On a lab robot's camera head, a pattern projector must sit above three cameras that stand side by side on a bar. Datum: middle of the bar's top; cameras look toward −y, z up, mm.
- Cameras: 29 wide, 44 high, y −20 to 26, centred at x −55, 0 and 55.
- Bar: two M4 screws come up at (±24.5,4) and reach 10 above its top.
- Projector: 420 g, base 64 wide (x ±32), y −26 to 40, with two M4 threads, 12 deep, at (0,−10) and (0,16). Plugs of 12 diameter leave its side 20 above the base.
- The head pans at 90°/s and tilts ±45°.
- Indoors. Ten a year.

The bar's screws come up in the two gaps between the cameras, each 26 mm wide. A leg of 14 x 28 mm fits in each, 3.5 mm from the middle camera and 8.5 mm from the outer one. The legs carry a table 6 mm thick with its top at 60 mm, so 10 mm of air stays over the cameras.

As one printed PA12 piece it needs no joints between legs and table, and ten a year pay for no mould. The load is only 4 N.

Nylon threads would wear, so each leg has a 5.6 mm hole for a brass insert pressed in hot. It is 18 mm deep, which leaves room for the screw's end. The projector's screws are countersunk into the table from below and go in before the bridge is mounted. A cheek on each side rises 11 mm and stays under the plugs.

The model, in build123d:

```python
"""Projector bridge."""

from build123d import *

CLEAR = {2.5: 2.9, 3: 3.4, 4: 4.5, 5: 5.5, 6: 6.6, 8: 9, 10: 11}
SUNK_HEAD = 2.24  # head diameter over thread diameter, ISO 10642
EASE = 0.4  # lead-in chamfer on turned pieces
FLIP = Rot(180, 0, 0)
CAMERA_PITCH = 55
BRIDGE_H = 60


def eased(points, c):
    """The outline with its outside corners chamfered by c."""
    turn = sum(a[0] * b[1] - b[0] * a[1] for a, b in zip(points, points[1:] + points[:1]))
    out = []
    for a, p, b in zip(points[-1:] + points, points, points[1:] + points[:1]):
        u, v = Vector(*a) - Vector(*p), Vector(*b) - Vector(*p)
        sharp = c and p[0] > 0 and min(u.length, v.length) > 2.1 * c and u.normalized().dot(v.normalized()) > -0.5 and u.cross(v).Z * turn < 0
        out += [(p[0] + w.X * c, p[1] + w.Y * c) for w in (u.normalized(), v.normalized())] if sharp else [p]
    return out


def profile(*points, c=EASE):
    """Half a section (radius, z) to revolve about Z, with lead-in chamfers."""
    return Face(Wire.make_polygon([(r, 0, z) for r, z in eased(list(points), c)]))


def outline(points, r=0):
    """A flat face on XY with its corners rounded by r."""
    face = Face(Wire.make_polygon(points))
    face = face if face.normal_at().Z > 0 else Face(Wire.make_polygon(points[::-1]))
    return face.fillet_2d(r, face.vertices()) if r else face


def panel(x0, x1, y0, y1, r=0):
    return outline([(x0, y0), (x1, y0), (x1, y1), (x0, y1)], r)


def block(x0, x1, y0, y1, z0, z1, r=0):
    return Solid.extrude(Pos(0, 0, z0) * panel(x0, x1, y0, y1, r), (0, 0, z1 - z0))


def spun(*points):
    return Solid.revolve(profile(*points, c=0), 360, Axis.Z)


def rod(d, z0, z1):
    return Solid.make_cylinder(d / 2, z1 - z0, Plane.XY.offset(z0))


def plain(d, depth, over=1):
    """A hole that runs down from the origin."""
    return rod(d, -depth, over)


def countersunk(d, depth, over=1):
    """The origin is the top of the head."""
    head = SUNK_HEAD * d / 2
    return spun((0, over), (head + over, over), (CLEAR[d] / 2, CLEAR[d] / 2 - head), (CLEAR[d] / 2, -depth), (0, -depth))


def cut(tool, *places):
    """Takes the tool's shape out of the part being built, at each place."""
    with Locations(*(places or [Pos()])):
        add(tool, mode=Mode.SUBTRACT)


def spots(points, z=0):
    return [Pos(x, y, z) for x, y in points]


def under(places):
    return [at * FLIP for at in places]


INSERT_D = 5.6
PROJECTOR_SCREWS = [(0, -10), (0, 16)]
BRIDGE_SCREWS = [(x, 4) for x in (-CAMERA_PITCH / 2 + 3, CAMERA_PITCH / 2 - 3)]

with BuildPart() as bridge:
    add(block(-42, 42, -22, 28, BRIDGE_H - 6, BRIDGE_H, 2))
    for side in (-1, 1):
        add(block(side * 34, side * 42, -22, 28, BRIDGE_H, BRIDGE_H + 11, 2))
        add(block(side * 18, side * 32, -8, 20, 0, BRIDGE_H - 6, 2))
    cut(plain(INSERT_D, 18), *under(spots(BRIDGE_SCREWS)))
    cut(countersunk(4, 6), *under(spots(PROJECTOR_SCREWS, BRIDGE_H - 6)))

result = bridge.part
```
